Everything in the drone's motor is built round this piece: it holds the stator on the outside and the shaft's bearings on the inside. Datum is the pod's seat, z = 0, a 46 mm recess 1 mm deep. Four M4 screws come up through it on a 32 mm circle and reach 9 mm above it.

The stator has a 40 mm bore and stands from z = 6 to 24. Its coils hang 3.5 mm lower, from 27.5 mm radius outward. Two 12 x 24 x 6 mm bearings sit at z = 0.5 to 6.5 and 18 to 24. Both are put in from below, and a spring between their outer rings pushes them apart with 65 N. A rotating nose, 15.5 mm across, reaches down to the upper bearing. Above z = 27 the rotor turns.

Lift pulls the shaft upward with 121 N. Peak torque is 5.5 N·m at up to 4,000 rpm. Air and damp pass through. We need 400 a year.

Both bearings must share one axis, so their seat is a single 24.02 mm bore, turned in the same chucking as the foot. It stops at a 2 mm lip with a 20 mm opening. The upper ring stands against that lip, and the rotor's nose passes through with room to spare.

The 0.02 mm of play lets the spring set the rings. Retaining compound then fixes them, so it carries the lift and they can't creep in the aluminium.

Outside, a 39.96 mm post takes the stator, which is bonded. At 5.5 N·m the bond carries 275 N over 2,260 mm², or 0.12 MPa. The post ends at z = 26, 1 mm under the rotor. A 6 mm foot, 45.94 mm across, drops into the pod's recess, supports the stator and stays inside the coils.

The four M4 threads run up into the wall between bore and post, with 2 mm of metal on either side. Aluminium 6061-T6 turns easily and carries the coils' heat to the pod.

The model, in CadQuery:

```python
"""Motor base. Carries the stator outside and both bearings inside, the upper one against its lip. Both outer rings are bonded with retaining
compound, which cures at 60 C once a washer, screwed to the shaft's lower end, has clamped the inner rings and the wave spring has pushed the
outer ones apart. The pod's seat is at z = 7 here, so all heights are 7 mm more than from the seat."""

import cadquery as cq

PITCH = {3: 0.5, 4: 0.7, 5: 0.8, 6: 1, 8: 1.25, 10: 1.5}  # ISO coarse threads
LEAD_IN = 0.5
BASE_Z, BASE_TOP, BASE_FOOT_D, BASE_PCD, BASE_LIP_D = 7, 33, 46, 32, 20
STATOR_BORE = 40
STATOR_Z = 13
BEARING_D = 24
BEARING_W = 6
BEARING_GAP = 11.5
BEARING_BOND, BEARING_FLOAT = 0.02, 0.5  # play for the retaining compound; the lower bearing stands clear of the pod


def square_of(pcd, z):
    return cq.Workplane("XY", origin=(0, 0, z)).polarArray(pcd / 2, 45, 360, 4)


def tapped(points, d, depth):
    """A blind thread, drilled three pitches deeper."""
    thread = points.circle(d / 2).extrude(depth)
    drill = points.circle((d - PITCH[d]) / 2).extrude(depth + 3 * PITCH[d])
    return thread.union(drill)


def half_section(points):
    """The face that is revolved about Z: (radius, height) corners."""
    return cq.Workplane("XZ").polyline(points).close()


BEARING_Z, BEARING_SEAT_R = BASE_Z + BEARING_FLOAT, (BEARING_D + BEARING_BOND) / 2
BEARING_TOP = BEARING_Z + 2 * BEARING_W + BEARING_GAP
BASE_PROFILE = ((BEARING_SEAT_R + 0.3, BASE_Z), (BASE_FOOT_D / 2 - 0.33, BASE_Z), (BASE_FOOT_D / 2 - 0.03, BASE_Z + 0.3),
                (BASE_FOOT_D / 2 - 0.03, STATOR_Z), (STATOR_BORE / 2 - 0.02, STATOR_Z),
                (STATOR_BORE / 2 - 0.02, BASE_TOP - 1), (STATOR_BORE / 2 - LEAD_IN, BASE_TOP), (BASE_LIP_D / 2, BASE_TOP),
                (BASE_LIP_D / 2, BEARING_TOP), (BEARING_SEAT_R, BEARING_TOP), (BEARING_SEAT_R, BASE_Z + 0.3))

result = (
    half_section(BASE_PROFILE)
    .revolve(360, (0, 0, 0), (0, 1, 0))
    .cut(tapped(square_of(BASE_PCD, BASE_Z), 4, 11))
)
```
